Design the turning race of a crossed roller bearing that carries a robot joint's output. Its front face is the datum. An internal gear ring, 42 mm across, sits on that face and centres with a 34 mm spigot 1.5 mm long. The output flange, which takes the load, lies on the gear ring's front. Through both come twelve M2 screws and four 2 mm dowels, all on a 38.5 mm circle at 22.5 degree spacing; screws reach up to 6 mm in, dowels 4.3. The joint must survive 35 N m.

Rollers of 2.5 x 2.4 mm run on a 39 mm circle, 11 mm behind the datum. The fixed ring round it has a 43 mm bore for the first 8.3 mm and 39.4 after that, and holds a lip seal for a 42 mm shaft about 1.5 mm behind the datum. A flexing gear sleeve, up to 30.5 mm across its teeth, has to pass through the middle, and its fixed brim begins at 15 mm. We build 1,500 a year.

Threads and a rolling track want opposite things from the steel, so they get separate lengths of the ring. The first 8 mm is a 42 mm land with the screw and dowel holes, which end at 7.3 mm. The track lies behind it on a 38.6 mm diameter. I turn the ring from 100Cr6 tube, drill and tap it soft, and induction harden only the track. Track, seal land and pilot bore are then ground.

The seal land needs a hard skin of its own: a lip wants some 45 HRC under it, about 450 HV, soft 100Cr6 has about 200 HB, and dust at the lip would wear a groove in the bare steel. Hardening the land would reach the threads, 0.75 mm below it. Hard chrome has some 900 HV and leaves them soft. So once the track is hardened, I have the land turned to 41.96, hard chromed with all else masked, baked below the track's tempering heat so that hydrogen doesn't crack the track, and ground to 42, which leaves 0.02 mm of chrome. The model shows the land at 42, chrome included.

The bore starts at 34 for the gear's spigot and narrows to 32.5 before the track. That leaves 1.5 mm of steel under the root of the vee, where a straight 34 bore would leave 0.7, and the toothed sleeve still passes with 1 mm a side.

The torque goes from the gear ring forward into the flange, so the only torque across this ring's face is the drag of bearing and seal, which the screws' grip holds. If the flange slipped on the gear ring, each dowel would take 35/(4 x 0.01925) = 454 N between those two. This ring's holes for them are 2.1 wide and filled with compound, because the pilot already centres the gear.

The part in CadQuery (millimetres):

```python
"""Inner ring. The inner race; the load's bolts reach its M2 threads through flange and circular spline."""

import math
import cadquery as cq

EDGE = 0.3  # chamfer of outside edges and lead-ins
BREAK = 0.2  # chamfer of small edges
M2, M2_PITCH, M2_CLEAR = 2, 0.4, 2.2
DOWEL_FLOAT = 2.1  # the pilots centre the gear; its dowels follow the splines' close holes, and the compound sets round them in these wide ones
DRILL_POINT = 140
OUTPUT_PCD, OUTPUT_HOLES = 38.5, 8
OUTPUT_THREAD_L, OUTPUT_DRILL_L = 6, 7
FACE_SCREWS, FACE_SCREW_ANGLE, FACE_DOWEL_ANGLE = 4, -22.5, 22.5
PLATE_D = 42  # the seal land, ground, with 0.02 of hard chrome on steel turned to 41.96
HOLE_SINK_D = 2.4
SPLINE_AT, SPLINE_W = 1.5, 5.5
SPLINE_PILOT_D = 34
RACE_AT, RACE_D, RACE_GAP = 18, 39, 0.4
ROLLER_D = 2.5
ROLLER_PLAY = 0.01  # rollers are picked by grade to take it up, with a light preload
VEE = (ROLLER_D + ROLLER_PLAY) / math.sqrt(2)  # from the rollers' circle to the root of a track
VEE_MOUTH = VEE - RACE_GAP / 2  # half its width
INNER_RING_AT = SPLINE_AT + SPLINE_W
INNER_RING_L, INNER_RING_LAND, INNER_RING_BORE = 14.5, 8, 32.5
INNER_RING_DOWEL_L = 4.5
INNER_RACE_Z = RACE_AT - INNER_RING_AT
INNER_TRACK = [(RACE_D - RACE_GAP, INNER_RACE_Z - VEE_MOUTH), (RACE_D - 2 * VEE, INNER_RACE_Z), (RACE_D - RACE_GAP, INNER_RACE_Z + VEE_MOUTH)]
INNER_OUTSIDE = [(PLATE_D, 0, BREAK), (PLATE_D, INNER_RING_LAND, EDGE), (RACE_D - RACE_GAP, INNER_RING_LAND), *INNER_TRACK,
                 (RACE_D - RACE_GAP, INNER_RING_L, EDGE)]
INNER_INSIDE = [(SPLINE_PILOT_D, 0, BREAK), (SPLINE_PILOT_D, INNER_RING_LAND - 0.5), (INNER_RING_BORE, INNER_RING_LAND + 1), (INNER_RING_BORE, INNER_RING_L, EDGE)]


def polar(radius, angle):
    return radius * math.cos(math.radians(angle)), radius * math.sin(math.radians(angle))


def pattern(pcd, count, start=0):
    return [polar(pcd / 2, start + 360 * k / count) for k in range(count)]


def chamfered(loop):
    """A half section as (diameter, z), with each chamfer's two ends in place of its corner."""
    points = []
    for k, (d, z, *size) in enumerate(loop):
        if not size:
            points.append((d, z))
            continue
        for other in (loop[k - 1], loop[(k + 1) % len(loop)]):
            dx, dz = (other[0] - d) / 2, other[1] - z
            scale = size[0] / math.hypot(dx, dz)
            points.append((d + 2 * scale * dx, z + scale * dz))
    return points


def turned(outside, inside):
    section = [(d / 2, z) for d, z in chamfered(outside + inside[::-1])]
    return cq.Workplane("XZ").polyline(section).close().revolve(360, (0, 0, 0), (0, 1, 0))


def blind_hole(d, depth, drill, drilled, sink):
    """A countersunk hole, tapped or reamed to d, that ends in the drill's point; it goes from z = 0 toward +z."""
    point = drill / 2 / math.tan(math.radians(DRILL_POINT / 2))
    return turned([(sink, 0), (d, (sink - d) / 2), (d, depth), (drill, depth), (drill, drilled)], [(0, 0), (0, drilled + point)])


def tapped_m2(depth, drilled):
    return blind_hole(M2, depth, M2 - M2_PITCH, drilled, M2_CLEAR)


def drilled_hole(d, depth):
    """A plain countersunk hole that ends in the drill's point; it goes from z = 0 toward +z."""
    point = d / 2 / math.tan(math.radians(DRILL_POINT / 2))
    return turned([(HOLE_SINK_D, 0), (d, (HOLE_SINK_D - d) / 2), (d, depth)], [(0, 0), (0, depth + point)])


def at_spots(hole, spots):
    return cq.Workplane("XY").pushPoints(spots).eachpoint(lambda loc: hole.val().moved(loc))


OUTPUT_SPOTS = pattern(OUTPUT_PCD, OUTPUT_HOLES)
FACE_SCREW_SPOTS = pattern(OUTPUT_PCD, FACE_SCREWS, FACE_SCREW_ANGLE)
FACE_DOWEL_SPOTS = pattern(OUTPUT_PCD, FACE_SCREWS, FACE_DOWEL_ANGLE)

result = (
    turned(INNER_OUTSIDE, INNER_INSIDE)
    .cut(at_spots(tapped_m2(OUTPUT_THREAD_L, OUTPUT_DRILL_L), OUTPUT_SPOTS + FACE_SCREW_SPOTS))
    .cut(at_spots(drilled_hole(DOWEL_FLOAT, INNER_RING_DOWEL_L), FACE_DOWEL_SPOTS))
)
```
